The spray tank hangs between a drone's four legs and carries the battery. It holds 16 L. Datum: floor level under the centre, nose toward −y.

- Legs: axes at x ±178, y ±60 at height 312, leaning in 19.5° toward the top. A clamp foot 15 mm inboard of each takes two M5 screws, 40 mm apart.
- Battery plate: on top at about 380 mm, M5 at x ±102, y −100 and 30. The battery on it is 180 mm wide and reaches from y −190 to 46; two 25 mm straps pass under the plate at y −140 and 0.
- Pump: rear slope, four M5, 92 × 56 mm. Radar: upper rear, four M5, 74 × 36 mm.
- Filler cap: thread 94 × 6 mm, 80 mm opening, 104 mm across its grips; axis at y 189, behind the body, whose edge reaches y 164 at 502 mm height.
- Outlet cap: thread 46 × 5 mm, 21 mm opening for a pressed-in strainer, facing down at the centre, between cross bars whose tops are at 147 mm.

Room: y −220 to 290; belly at 510 mm. Full, with everything on it, it weighs about 25 kg and lands at 3 g. Pesticides, sun. No screw may reach the liquid. 2,000 a year.

A closed vessel with two threaded necks is rotation-moulded in one piece: no seam can leak, and at 2,000 a year the simple mould pays. HDPE stands most spray chemicals; for the sun it must be a UV-stabilised grade. The wall is 3 mm, and the two openings are cut afterwards.

The bowl is 276 mm wide. Only at the legs does a shoulder step out on each side, to 333 mm, to meet the clamps. The floor lies at 164 mm, with the outlet at its lowest part. A raised hump lifts the filler above the liquid. The filler is not wholly behind the body: the front 27 mm of the cap and 15 mm of the opening lie under the body's edge. The cap still comes off: its top, at 472 mm, rises 18 mm to clear the neck, which leaves 12 mm under the edge.

Pins in the mould form 32 blind pockets for heat-set inserts, 20 for M5 and 12 spare for M4. The wall runs on unbroken over each pocket, so no screw meets liquid. At 3 g the eight leg screws carry 25 × 9.81 × 3 / 8 = 92 N each; the inserts' hold has to be tested.

A trough under the battery drains forward through a groove in the nose. Capacity is estimated at 16 L with under 2 L of air.

The part in FreeCAD (millimetres):

```python
"""Tank. The wall runs unbroken over the blind end of every pocket."""

import math

import FreeCAD as App
import Part
from FreeCAD import Vector


class Screw:
    """A coarse trapezoidal thread; start is the station of its first ridge."""

    def __init__(self, d, depth, pitch, start, turns):
        self.d, self.depth, self.pitch, self.start, self.turns = d, depth, pitch, start, turns


class Neck:
    """A neck of the tank."""

    def __init__(self, thread, high, opening):
        self.thread, self.high, self.opening = thread, high, opening


FLANK_ANGLE = 15
SKID_X = 282
SKID_Z = 18
LEG_Y = 60
LEG_LEAN = 19.5
LEG_COS, LEG_TAN = math.cos(math.radians(LEG_LEAN)), math.tan(math.radians(LEG_LEAN))
CLAMP_Z = 312
CLAMP_FOOT = 15
CLAMP_SCREWS = (-20, 20)
TANK_WALL, TANK_EDGE = 3, 9
TANK_FLOOR, TANK_WAIST, TANK_TOP, HUMP_TOP = 164, 293, 379, 446
TANK_FRONT, TANK_REAR = -195, 258
BOWL_X, FOOT_X, FOOT_FRONT, FOOT_EDGE = 138, 37, -130, 6  # half widths of the bowl and of the flat foot under it
SHOULDER_Y, SHOULDER_LOW, SHOULDER_TOP = 106, 259, 330  # a shoulder stands out from each side to the legs
INSERT_FLANGE = 2
INSERT_D = 9
INSERT_L = 10
INSERT_SKIN = 3.2
INSERT_ROOM = 1
SPARE_D, SPARE_L = 5.5, 7  # flush M4 inserts for accessories
TANK_X = SKID_X - (TANK_WAIST - SKID_Z) * LEG_TAN - (CLAMP_FOOT + INSERT_FLANGE) / LEG_COS
END_LEAN, CHIN_LEAN, TAIL_LEAN = 4, 26, 58  # degrees from upright
FILLER_Y = 189
FILLER = Neck(Screw(d=94, depth=2, pitch=6, start=6, turns=1.5), high=21, opening=80)
OUTLET = Neck(Screw(d=46, depth=1.6, pitch=5, start=5.5, turns=1.5), high=19, opening=21)
PLATE_SCREWS = [(x, y) for x in (-102, 102) for y in (-100, 30)]
STRAPS_Y = (-140, 0)  # one each side of the pack's middle
PUMP_PLATE_SCREWS = [(x, y) for x in (-46, 46) for y in (-28, 28)]
RADAR_SCREWS = [(x, y) for x in (-37, 37) for y in (-18, 18)]
X, Y, Z = Vector(1, 0, 0), Vector(0, 1, 0), Vector(0, 0, 1)


def pos(x, y, z=0):
    return App.Placement(Vector(x, y, z), App.Rotation())


def rot(axis, angle):
    return App.Placement(Vector(0, 0, 0), App.Rotation(axis, angle))


def turn(profile, place):
    """Revolves (radius, height) points about the z axis of a placement."""
    points = [Vector(0, -r, h) for r, h in profile]
    section = Part.Face(Part.makePolygon(points + points[:1]))
    return section.revolve(Vector(0, 0, 0), Z, 360).transformed(place.toMatrix())


def drill(at, along, d, depth):
    """A drilled hole."""
    place = App.Placement(at, App.Rotation(Z, along))
    return turn([(0, 0), (d / 2, 0), (d / 2, depth), (0, depth + 0.3 * d)], place)


def core_r(screw):
    return screw.d / 2 - screw.depth


def ridge_width(screw, r):
    """Along the axis, at a radius."""
    return screw.pitch / 2 - 0.1 - 2 * (r - screw.d / 2 + screw.depth / 2) * math.tan(math.radians(FLANK_ANGLE))


def male_ridges(screw):
    """The ridge about z, one solid for each half turn; the first starts at +x."""
    foot, crest = core_r(screw) - 0.3, screw.d / 2
    corners = [Vector(r, 0, side * ridge_width(screw, r) / 2) for r, side in ((foot, -1), (crest, -1), (crest, 1), (foot, 1))]

    def advance(angle):
        return pos(0, 0, screw.pitch * angle / 360) * rot(Z, angle)

    sections = [Part.makePolygon([advance(angle).multVec(p) for p in corners + corners[:1]]) for angle in range(0, 181, 15)]
    coil = Part.makeLoft(sections, True, False)
    return [coil.transformed((pos(0, 0, screw.start) * advance(180 * k)).toMatrix()) for k in range(round(2 * screw.turns))]


def facet(at, heading, lean):
    """A face through a point; it looks toward heading (0 is +x) and leans back from upright (90 is a roof, -90 a floor)."""
    h, b = math.radians(heading), math.radians(lean)
    return Vector(*at), Vector(math.cos(h) * math.cos(b), math.sin(h) * math.cos(b), math.sin(b))


def on_facet(plane_facet, u, up):
    """A frame on a facet, z outward: u to the right as seen from outside, up along its slope."""
    at, normal = plane_facet
    across = Z.cross(normal)
    across.normalize()
    slope = normal.cross(across)
    return App.Placement(at + across * u + slope * up, App.Rotation(across, slope, normal, "ZXY"))


def paired(facets):
    return [*facets, *[(Vector(-p.x, p.y, p.z), Vector(-n.x, n.y, n.z)) for p, n in facets]]


def faceted(facets, edge, grow=0):
    """A block trimmed to the facets, all edges rounded; grow moves its whole skin outward."""
    body = Part.makeBox(1400, 1400, 1400, Vector(-700, -700, -700))
    for at, normal in facets:
        body = body.cut(Part.makeCylinder(3000, 3000, at - normal * edge, normal))
    return body.Solids[0].makeOffsetShape(edge + grow, 1e-4, inter=True)


NOSE, CHIN = facet((0, TANK_FRONT, TANK_WAIST), -90, END_LEAN), facet((0, TANK_FRONT, TANK_WAIST), -90, -CHIN_LEAN)
JAW, TOE = facet((40, -144, 189), -52, -62), facet((0, FOOT_FRONT, TANK_FLOOR), -90, -20)
BACK, TAIL = facet((0, TANK_REAR, TANK_WAIST), 90, END_LEAN), facet((0, TANK_REAR, TANK_WAIST), 90, -TAIL_LEAN)
FLANK = facet((TANK_X, 0, TANK_WAIST), 0, LEG_LEAN)
BILGE = facet((94, -100, 196), 8, -70)
BOWL = [
    facet((0, 0, TANK_TOP), 0, 90), facet((0, 0, TANK_FLOOR + 6), 0, -90), NOSE, CHIN, BACK, TAIL,
    *paired([facet((BOWL_X, 0, TANK_WAIST), 0, 13), facet((BOWL_X, 0, TANK_WAIST), 0, -3), facet((BOWL_X - 1, -100, 255), 2, -17), facet((124, -100, 218), 4, -47), BILGE, JAW,
             facet((116, TANK_FRONT, TANK_WAIST), -24, 14), facet((116, TANK_FRONT, TANK_WAIST), -24, -24),
             facet((58, TANK_REAR, TANK_WAIST), 22, 4), facet((58, TANK_REAR, TANK_WAIST), 22, -28)])]
SHOULDER = [
    facet((TANK_X, 0, SHOULDER_TOP), 0, 75), facet((60, 0, 0), 180, 0), facet((0, -160, 0), -90, 0), FLANK,
    facet((TANK_X, 0, TANK_WAIST), 0, -1), facet((TANK_X, -SHOULDER_Y, SHOULDER_LOW), -11, -80),
    *[facet((TANK_X, side * SHOULDER_Y, TANK_WAIST), heading, lean) for side, heading, under in ((-1, -48, -4), (1, 60, -25)) for lean in (4, under)]]
FOOT = [facet((0, 0, TANK_FLOOR), 0, -90), facet((0, 0, 205), 0, 90), TOE, facet((0, 36, TANK_FLOOR), 90, -50), *paired([facet((FOOT_X, 0, TANK_FLOOR), 0, -33)])]
HUMP = [  # under the filler
    facet((0, 0, HUMP_TOP), 0, 90), facet((0, 0, TANK_WAIST + 30), 0, -90), facet((0, 50, TANK_TOP), -90, 42), facet((0, 38, 0), -90, 0),
    facet((0, TANK_REAR - 9, TANK_TOP), 90, 3), *paired([facet((108, 0, TANK_TOP), 0, 12), facet((51, TANK_REAR - 9, TANK_TOP), 21, 4)])]
NOSE_GROOVE = [facet((0, TANK_FRONT + 70, TANK_TOP), 90, -6), facet((0, TANK_FRONT, 335), 90, -80), facet((0, 0, 420), 0, 90),  # drains the top
               facet((0, -230, 0), -90, 0), *paired([facet((10, TANK_FRONT, 335), 0, -6)])]
CHIN_GROOVE = [facet((0, TANK_FRONT + 11, TANK_WAIST - 8), 90, CHIN_LEAN), facet((0, TANK_FRONT, TANK_WAIST - 6), 90, 80), facet((0, 0, 140), 0, -90),
               facet((0, -230, 0), -90, 0), *paired([facet((9, TANK_FRONT, TANK_WAIST), 6, 4)])]


def recess(frame, half_width, half_length, depth, flare=50):
    """Facets of a shallow trough in the face that the frame lies on."""
    c, s = math.cos(math.radians(flare)), math.sin(math.radians(flare))
    origin = frame.Base
    x_dir, y_dir, z_dir = [frame.Rotation.multVec(axis) for axis in (X, Y, Z)]
    sides = [(origin + way * (side * half), way * (side * c) - z_dir * s) for way,
             half in ((x_dir, half_width), (y_dir, half_length)) for side in (1, -1)]
    return [*sides, (origin - z_dir * depth, z_dir * -1), (origin + z_dir * 8, z_dir)]


RECESSES = [  # across the chin; along the tail, under the battery and under its straps
    recess(on_facet(CHIN, 0, -44), 66, 37, 4, 66), recess(on_facet(TAIL, 0, -113), 27, 78, 9),
    recess(pos(0, -66, TANK_TOP), 86, 98, 34, 35), *[recess(pos(0, y, TANK_TOP), 104, 18, 6) for y in STRAPS_Y]]
FILLER_TOP, OUTLET_END = HUMP_TOP + FILLER.high, TANK_FLOOR - OUTLET.high
FILLER_NECK, OUTLET_NECK = pos(0, FILLER_Y, HUMP_TOP), pos(0, 0, TANK_FLOOR) * rot(X, 180)


def leg_frame(side, y, z=SKID_Z):
    """A frame on a leg's axis at a height."""
    return rot(Z, 90 - 90 * side) * pos(SKID_X - (z - SKID_Z) * LEG_TAN, side * y, z) * rot(Y, -LEG_LEAN)


LEGS = [(side, y) for side in (1, -1) for y in (-LEG_Y, LEG_Y)]
PUMP_FRAME = on_facet(TAIL, 0, -112)
REAR_RADAR_FRAME = on_facet(BACK, 0, 42)
CLAMP_SEATS = [leg_frame(side, y, CLAMP_Z) * pos(-CLAMP_FOOT - INSERT_FLANGE, v, 0) * rot(Y, 90) for side, y in LEGS for v in CLAMP_SCREWS]
PLATE_SEATS = [pos(x, y, TANK_TOP) for x, y in PLATE_SCREWS]
PUMP_SEATS = [PUMP_FRAME * pos(x, y) for x, y in PUMP_PLATE_SCREWS]
RADAR_SEATS = [REAR_RADAR_FRAME * pos(x, y) for x, y in RADAR_SCREWS]
SPARE_SEATS = [  # for a front radar and a second pump
    *[on_facet(face, side * u, up) for face, u, up in ((NOSE, 43, 70), (CHIN, 33, -92), (TOE, 31, 13), (TAIL, 42, -172)) for side in (1, -1)],
    *[on_facet(face, side * u, -14) for face, side in zip(paired([BILGE]), (1, -1)) for u in (40, 80)]]
INSERT_SEATS = CLAMP_SEATS + PLATE_SEATS + PUMP_SEATS + RADAR_SEATS
TANK_HOLES = [(Vector(0, 0, OUTLET_END), Z, OUTLET.opening, TANK_WALL + 2), (Vector(0, FILLER_Y, FILLER_TOP), Z * -1, FILLER.opening, TANK_WALL + 2)]


def tank_form(inset):
    form = faceted(BOWL, TANK_EDGE, -inset)
    shoulder = faceted(SHOULDER, TANK_EDGE, -inset)
    for lobe in (shoulder, shoulder.mirror(Vector(0, 0, 0), X), faceted(FOOT, FOOT_EDGE, -inset), faceted(HUMP, TANK_EDGE, -inset)):
        form = form.fuse(lobe)
    for groove in (NOSE_GROOVE, CHIN_GROOVE, *RECESSES):
        form = form.cut(faceted(groove, 3, inset))
    for neck, place in ((FILLER, FILLER_NECK), (OUTLET, OUTLET_NECK)):
        r, top, edge = core_r(neck.thread) - inset, neck.high - inset, 0.6 if inset else 1
        flare = [(r + 0.6 * inset + 1, -inset - 1), (r, -0.4 * inset)] if inset else [(r, -1)]
        form = form.fuse(turn([(0, -inset - 1), *flare, (r, top - edge), (r - edge, top), (0, top)], place))
        if not inset:
            form = form.fuse([coil.transformed(place.toMatrix()) for coil in male_ridges(neck.thread)])
    return form


def insert_pockets(grow=0):
    """The pins that core the inserts' pockets, or with grow the skin that melts over them."""
    pins = []
    for d, length, seats in ((INSERT_D, INSERT_L, INSERT_SEATS), (SPARE_D, SPARE_L, SPARE_SEATS)):
        pin = Part.makeCylinder(d / 2 + grow, length + INSERT_ROOM + grow, Vector(0, 0, 0), Vector(0, 0, -1))
        blind_end = min(pin.Edges, key=lambda e: e.CenterOfMass.z)
        pin = pin.makeFillet(INSERT_ROOM + grow, [blind_end])
        pins += [pin.transformed(seat.toMatrix()) for seat in seats]
    return pins


opened = True

cavity = tank_form(TANK_WALL).cut(insert_pockets(INSERT_SKIN))
tank = tank_form(0).cut(cavity)
tank = tank.cut(insert_pockets())
if opened:
    for h in TANK_HOLES:
        tank = tank.cut(drill(*h))

result = tank
Part.show(result)
```
